Between a slide's front plate and each piston rod sits a loose piece that passes the rod's push to the plate and lets the rod choose its own centre.
- Rod: an 8 mm stud widens to 9.96 mm in a cone at 20° to the axis. The cone's wide end lies 3 mm behind the plate's rear face.
- Plate: aluminium, flat, with a 9.5 mm hole. The rod may sit 0.75 mm off its centre.
- A nut in front clamps the stack with about 2.5 kN. The rod must not turn while that nut is tightened, and nothing else holds it.
- The rod pushes with up to 491 N.
- When the slide retracts, the piece dips 1 mm into a 27 mm bore.
- Two per slide, 3,000 a year.

The face toward the plate is flat, so the collar slides sideways with the rod until the nut clamps it. The other side has a conical seat at the rod's own 20°. The cone wedges, and its friction holds the rod against the nut's torque.

That seat is small: from 8.1 to 9.96 mm it projects 26 mm², so 2.5 kN presses with about 95 MPa. I use steel there and spread the load on the way to the aluminium. With an outside of 20 mm the flat face bears on about 210 mm² of plate, or 12 MPa. At 20 mm it also enters the 27 mm bore with 3.5 mm all round, more than the rod's shift.

Thickness is 3 mm, set by where the cone ends. It is turned from free-cutting bar with the seat, faced parallel in a second chucking, and zinc plated.

The model, in build123d:

```python
"""Coupling collar."""

from math import radians, tan
from build123d import *

EDGE = 0.5
ROD_D = 10 - 0.04  # e8 in a 10 bush
COLLAR_D, COLLAR_T, ROD_CLEAR = 20, 3, 8.1
ROD_CONE = 20  # degrees; leads the rod seal on, then seats in the collar, whose friction holds the rod while its nut is tightened


def outline(points, plane=Plane.XZ):
    """A closed sketch through these corners; on XZ they are (radius, z) of a turned piece."""
    with BuildSketch(plane) as sketch:
        with BuildLine():
            Polyline(*points, close=True)
        make_face()
    return sketch.sketch


def ring(bore, d, z0, z1, outer=0.0, inner=0.0):
    """Half section of a ring, with chamfers on its outer and inner edges."""
    r, R = bore / 2, d / 2
    corners = [(r + inner, z0), (R - outer, z0), (R, z0 + outer), (R, z1 - outer), (R - outer, z1), (r + inner, z1), (r, z1 - inner), (r, z0 + inner)]
    return outline(list(dict.fromkeys(corners)))


def cone_length(d):
    """Of the rod's cone, from this diameter to the full one."""
    return (ROD_D - d) / 2 / tan(radians(ROD_CONE))


def collar_seat():
    return [(ROD_D / 2, COLLAR_T), (ROD_CLEAR / 2, COLLAR_T - cone_length(ROD_CLEAR))]


with BuildPart() as collar:
    revolve(ring(ROD_CLEAR, COLLAR_D, 0, COLLAR_T, EDGE, 0.2))
    revolve(outline([(0, COLLAR_T), *collar_seat(), (0, collar_seat()[-1][1])]), mode=Mode.SUBTRACT)

result = collar.part
```
